In a ball-locked hose socket, this piece passes a spring's push to three 2 mm balls. It slides on a 10.92 mm barrel and rests against a step of 11.92 mm diameter, which is the datum. The balls stand 0.9 mm ahead of the step, with their centres 4.93 mm from the axis, and drive the piece back about 1.6 mm when a plug enters. The spring behind it, 11.05 mm inside and 12.65 mm outside, presses with 8 to 10 N. A second spring of 13 mm inside diameter surrounds it and must stay free to move. A sleeve shoulder, open to 12.4 mm diameter, starts 0.3 mm ahead of the step and must be able to push it back 3.3 mm. It works in grease and damp air, and 40,000 are needed a year.

A flat ring does all of this. Its 11.1 mm bore runs on the barrel with 0.18 mm of play and reaches 0.38 mm below the tops of the seated balls, so they can't slip over it.

The outside is caught between two neighbours. The sleeve's shoulder needs something to push on beyond 12.4 mm, and the surrounding spring begins at 13 mm. At 12.8 mm the ring overlaps the shoulder by 0.2 mm a side and clears the spring by 0.1 mm a side when centred; off centre it can touch the spring but not jam in it.

I make it 0.5 mm thick from hard C260 brass strip, which stands damp air. For 40,000 a year a small die pays: it pierces the bore in one station and blanks the outside in the next, as the rim is only 0.85 mm wide. Tumbling takes off the burr, which would otherwise scrape on the barrel.

The part in CadQuery (millimetres):

```python
"""Thrust washer."""

import cadquery as cq

WASHER_D, WASHER_BORE, WASHER_T = 12.8, 11.1, 0.5

result = (
    cq.Workplane("XY")
    .circle(WASHER_D / 2)
    .circle(WASHER_BORE / 2)
    .extrude(WASHER_T)
)
```
